The foot joins three things at the bottom of a drone's landing leg. Datum: the leg's axis and the floor.

- Leg: an upright 6 mm aluminium rod that ends 30 mm above the floor.
- Buffer: a bought rubber barrel under the foot, its top 15 mm above the floor, with a stem 6 mm across and 8 mm long.
- Brace: a level 4 mm rod, 20 mm above the floor, that runs fore and aft to the next foot. Its end is 8.3 mm from the leg's axis.
- The four feet stand at the corners of a square, so the brace arrives from the left or from the right as seen from the aircraft's centre. One design must fit all four corners.
- A landing gives 46 N upward and 40 N sideways at the floor.
- It stands in grass and on concrete.
- 48 a year.

Three sockets in different directions, at 48 a year, make this a print in PA12 powder; a mould wouldn't pay.

The body is a 12 mm column from 15 to 70 mm above the floor. The leg enters from the top and is glued 40 mm deep, with 2.8 mm of nylon round it. A sideways 40 N acts 50 mm below the middle of that joint, which presses on the nylon with at most 40 / (6 × 40) + 6 × 2,000 / (6 × 40²) = 1.4 MPa.

Two wings at a right angle, 5 mm thick, each end in a boss with a brace socket. Only one is used on any foot, and the other isn't needed: leg and buffer are round, so a foot with one wing can be turned about the leg to meet its brace at any corner. The second wing, with its boss, adds about 4 g to each foot and catches grass; leave it out before the feet are printed. The sockets are 20 mm deep, so the brace is held over 18.7 mm and has 1.3 mm spare in length.

A hole below takes the buffer's stem. All sockets are 0.4 mm wider than their rods, for glue and print scatter, and have a bevelled mouth.

CAD program (CadQuery, mm):

```python
"""Foot. Two wings at a right angle, each with a brace socket, of which one is used."""

import cadquery as cq

LEAD_IN = 0.5
PRINT_PLAY = 0.4
LEG_D = 6
LEG_BOTTOM = 30
BUFFER_HEIGHT = 15
BUFFER_STEM = (6, 8)
FOOT_D, FOOT_HEIGHT, FOOT_WING, FOOT_WING_THICK, FOOT_SHOULDER = 12, 70, 27, 5, 50
BRACE_D = 4
BRACE_Z = 20
BRACE_BOSS = 8
BRACE_SOCKET = 20

foot = cq.Workplane("XY", origin=(0, 0, BUFFER_HEIGHT)).circle(FOOT_D / 2).extrude(FOOT_HEIGHT - BUFFER_HEIGHT)

wing = [
    (0, BRACE_Z - 2),
    (-(FOOT_WING - 2), BRACE_Z - 2),
    (-(FOOT_WING - 2), FOOT_SHOULDER),
    (-FOOT_D / 3, FOOT_HEIGHT - 1),
    (0, FOOT_HEIGHT - 1),
]
for plane in ("XZ", "YZ"):
    foot = foot.union(cq.Workplane(plane).polyline(wing).close().extrude(FOOT_WING_THICK / 2, both=True))

mouths = (("YZ", (-FOOT_WING, 0, BRACE_Z)), ("ZX", (0, -FOOT_WING, BRACE_Z)))
for plane, origin in mouths:
    foot = foot.union(cq.Workplane(plane, origin=origin).circle(BRACE_BOSS / 2).extrude(FOOT_WING - 2))
for side in ("<X", "<Y"):
    foot = (
        foot.faces(side)
        .workplane(origin=(0, 0, BRACE_Z))
        .cskHole(BRACE_D + PRINT_PLAY, BRACE_D + PRINT_PLAY + 2 * LEAD_IN, 90, BRACE_SOCKET)
    )

foot = (
    foot.faces(">Z")
    .workplane(origin=(0, 0, 0))
    .cskHole(LEG_D + PRINT_PLAY, LEG_D + PRINT_PLAY + 2 * LEAD_IN, 90, FOOT_HEIGHT - LEG_BOTTOM)
    .faces("<Z")
    .workplane(origin=(0, 0, 0))
    .cskHole(BUFFER_STEM[0] + PRINT_PLAY, BUFFER_STEM[0] + PRINT_PLAY + 2 * LEAD_IN, 90, BUFFER_STEM[1] + 1)
)

result = foot
```
